A gear on the end of a dribbler's roller shaft takes the drive from a brass wheel. Measure outward along the shaft from the inner face of the wheel's teeth.

- Wheel: 41 teeth, module 0.5, 20° pressure angle, 3.6 mm wide, 17 mm between axes. The roller must turn about 1.5 times as fast as the wheel.
- Shaft: 3.99 mm, ending at 8.6 mm. A flat, 1.3 mm from the axis, runs from 3.6 mm to the end.
- Bearing: its face is at −1 mm. This gear must bear on the inner ring, 5.6 mm outside, and not touch the outer one.
- Room: 7 mm diameter from −1 to −0.4 mm, 15.5 mm up to 4 mm, then 10 mm up to 11.5 mm.
- Torque: 48 mN·m steady, 95 mN·m peak, at 7,800 rpm in bursts; greased.
- It must come off with a hex key when the roller is changed.
- 12 needed yearly.

At module 0.5, a 17 mm centre distance means 68 teeth in all. The wheel has 41, so this gear has 27, and the ratio is 1.52.

Peak torque puts 95/6.75 = 14 N on the teeth, which is light for a 3.6 mm face. Wear matters more. This is the faster gear of the pair, so it is stainless 303 against the brass wheel. It is turned, then hobbed.

A nose 5.6 mm across and 1 mm long bridges the gap to the bearing and touches only the inner ring. On the other side a 9 mm hub, 5 mm long, carries an M2.5 set screw over the middle of the shaft's flat. The hub's 2.5 mm wall gives the screw its thread. A 3 mm screw on that flat ends 4.3 mm from the axis, just inside the hub's surface, so nothing sticks out as it spins.

The part in build123d (millimetres):

```python
"""Roller pinion. The inner face of its teeth is on Z = 0, level with the wheel's; outward along the shaft is -Z."""

from math import acos, cos, degrees, radians, sin, tan
from build123d import *

def polar(centre, radius, angle):
    """The point at that radius and angle from a centre."""
    return centre[0] + radius * cos(radians(angle)), centre[1] + radius * sin(radians(angle))


SCREW = 2.5
LEAD = 0.3  # lead-in chamfers
MODULE = 0.5
PINION_TEETH = 27
INNER = 43
BEARING_BORE = 4
BEARING_RING = 5.6
SEAT_DEPTH = 5
GEAR_FLOOR = 5.6
GEAR_GAP = 0.4
GEAR_W, GEAR_HUB_D, GEAR_HUB_L, BACKLASH, PRESSURE_ANGLE = 3.6, 9, 5, 0.04, 20
GEAR_X = INNER + GEAR_FLOOR + GEAR_GAP  # the gears' inner faces, from the dribbler's middle
PINION_NOSE = GEAR_X - INNER - SEAT_DEPTH
GEAR_SCREW = GEAR_W + GEAR_HUB_L / 2


class Bore(BasePartObject):
    """A stepped hole down the local Z axis: (diameter, depth) pairs, with a lead-in and a drill's point if asked."""

    def __init__(self, *steps, lead=0, point=False):
        rim, top = [(0, 0)] + [(steps[0][0] / 2 + lead, 0)] * bool(lead), lead
        for d, depth in steps:
            rim += [(d / 2, -top), (d / 2, -depth)]
            top = depth
        rim.append((0, -top - point * d / 2 / tan(radians(70))))
        section = Face(Wire.make_polygon([(r, 0, z) for r, z in rim]))
        super().__init__(Solid.revolve(section, 360, Axis.Z), mode=Mode.SUBTRACT)


def top(z, *points):
    """Places on a face that looks along +Z."""
    return Locations(*[Pos(*p, z) for p in points])


def under(z, *points):
    """Places on a face that looks along -Z."""
    return Locations(*[Pos(*p, z) * Rot(X=180) for p in points])


def turned(*steps):
    """The half section of a turned piece on the XZ plane, from corners (diameter, z)."""
    with BuildSketch(Plane.XZ) as sketch:
        Polygon(*[(d / 2, z) for d, z in steps], align=None)
    return sketch.sketch


def involute_teeth(teeth):
    """A spur gear's outline, with a tooth on +X."""
    # the hobbed involute of each flank is drawn as one arc
    pitch_r = MODULE * teeth / 2
    base_r, root_r, tip_r = pitch_r * cos(radians(PRESSURE_ANGLE)), pitch_r - 1.25 * MODULE, pitch_r + MODULE
    start_r = max(base_r, root_r)

    def roll(r):
        return tan(acos(base_r / r)) - acos(base_r / r)

    def half(r):
        return 90 / teeth + degrees(roll(pitch_r) - roll(max(r, base_r)) - BACKLASH / 2 / pitch_r)

    with BuildSketch() as tooth:
        with BuildLine():
            flank = [polar((0, 0), r, half(r)) for r in (start_r, pitch_r, tip_r)]
            root = [polar((0, 0), r, half(r)) for r in (root_r - MODULE, start_r)]
            mirror([ThreePointArc(*flank), Line(*root)], Plane.XZ)
            RadiusArc(flank[-1], (flank[-1][0], -flank[-1][1]), tip_r)
            Line(root[0], (root[0][0], -root[0][1]))
        make_face()
    with BuildSketch() as sketch:
        Circle(root_r)
        with PolarLocations(0, teeth):
            add(tooth.sketch)
    return sketch.sketch


teeth = PINION_TEETH
bore = BEARING_BORE
nose = PINION_NOSE

end = -GEAR_W - GEAR_HUB_L
with BuildPart() as part:
    extrude(involute_teeth(teeth), GEAR_W, dir=(0, 0, -1))
    revolve(turned((0, 0), (0, end), (GEAR_HUB_D - 2 * LEAD, end), (GEAR_HUB_D, end + LEAD), (GEAR_HUB_D, 0)), Axis.Z)
    if nose:
        Cylinder(BEARING_RING / 2, nose, align=(Align.CENTER, Align.CENTER, Align.MIN))
    for face, z in ((top, nose), (under, end)):
        with face(z, (0, 0)):
            Bore((bore, nose - end), lead=LEAD)
    with Locations(Pos(0, GEAR_HUB_D / 2, -GEAR_SCREW) * Rot(X=-90)):
        Bore((SCREW, GEAR_HUB_D / 2))

result = part.part
```
